This arm turns a stepping foot that lifts one side of a 65 kg robot. Two arms work each foot. Distances along the axis start at the arm's inner face.

- Drive shaft: 16.98 ± 0.007 mm diameter, ending at 18 mm, with a 5 × 5 × 16 mm parallel key on the side toward the pin. An M8 button-head screw, with a 24 mm washer 2 mm thick, retains the arm against a 21.5 mm spacer on the shaft, which ends at the inner face.
- Foot pin: parallel to the shaft, 30 mm from it, 12.04 ± 0.007 mm diameter, entering from outside and 24 mm long in the arm. It must never turn or creep.
- The foot's post sweeps past at 27 mm; nothing may touch it.
- A deck lies 59 mm above the shaft's axis.
- Peak torque 35 N m, so 1,170 N at the pin, acting at 37 mm.
- Outdoors, wet mortar.
- 1,200 a year.

Torque enters through the key, so I check that first. At 35 N m the key pushes with 35 / 0.0085 = 4,120 N on about 2 × 11 mm of flank: 187 MPa, against 276 MPa yield for 6061-T6. For strength, aluminium will do. But wet mortar is alkaline and eats bare aluminium, so the arm gets about 0.1 mm of epoxy paint on all but its bores, keyway and clamped faces; the gaps below allow for it. At assembly, sealant closes what stays bare and open: the 1.4 mm of bore behind the pin, and the keyway's inner end, whose corners reach past the spacer.

The outline is two 22 mm radii joined by straight sides, 44 mm wide. Its painted tip reaches 52.1 mm from the shaft and clears the deck by 6.9 mm. The thickness of 25.4 mm is stock bar; it holds the pin's full 24 mm and, painted, leaves about 1.5 mm to the passing post.

That gap is too small for a screw head, so a 26 mm recess sinks washer and head. It leaves an 18.5 mm web, 0.5 mm more than the shaft's reach, so the screw clamps the arm.

The pin presses into a 12 mm bore with 0.04 mm of interference. At a general ±0.2 mm on the bore the pin could be loose, so the bore is toleranced 12 H7 (12.000 to 12.018 mm) and finished with a reamer or boring head. At least 0.015 mm of interference then remains, which grips with about 50 MPa; the peak load presses with about 29 MPa at the bore's edge. Both bores are milled in one set-up to keep them parallel. The keyway runs right through, so it can be broached. At the general tolerance an arm might not go onto its shaft, so the shaft's bore is toleranced 17 F8 (17.016 to 17.043 mm), which leaves 0.03 to 0.07 mm of play, and the keyway's width 5 JS9 (4.985 to 5.015 mm).

CAD program (CadQuery, mm):

```python
"""Crank arm, drawn bare; 0.1 of epoxy paint goes on all but its bores, keyway and clamped faces."""

import cadquery as cq

LEAD_IN = 0.5
SHAFT_D = 17
KEY_W = 5  # keyway 5 JS9: 4.985 to 5.015
CRANK_BORE = SHAFT_D + 0.03  # 17 F8: 17.016 to 17.043
THROW = 30
CRANK_W = 44
CRANK_T = 25.4
CRANK_WEB = 18.5
PIN_D = 12  # bore 12 H7: 12.000 to 12.018, reamed or bored


def keyway_top(d, width):
    return d / 2 + 0.4 * width + 0.3


key_top = keyway_top(CRANK_BORE, KEY_W)

result = (
    cq.Workplane("XY")
    .center(0, THROW / 2)
    .slot2D(THROW + CRANK_W, CRANK_W, 90)
    .extrude(CRANK_T)
    .faces(">Z")
    .workplane(origin=(0, 0, CRANK_T))
    .pushPoints([(0, 0)])
    .cboreHole(CRANK_BORE, 26, CRANK_T - CRANK_WEB)
    .pushPoints([(0, key_top / 2)])
    .rect(KEY_W, key_top)
    .cutBlind(-CRANK_T)
    .pushPoints([(0, THROW)])
    .cskHole(PIN_D, PIN_D + 2 * LEAD_IN, 90)
)
```
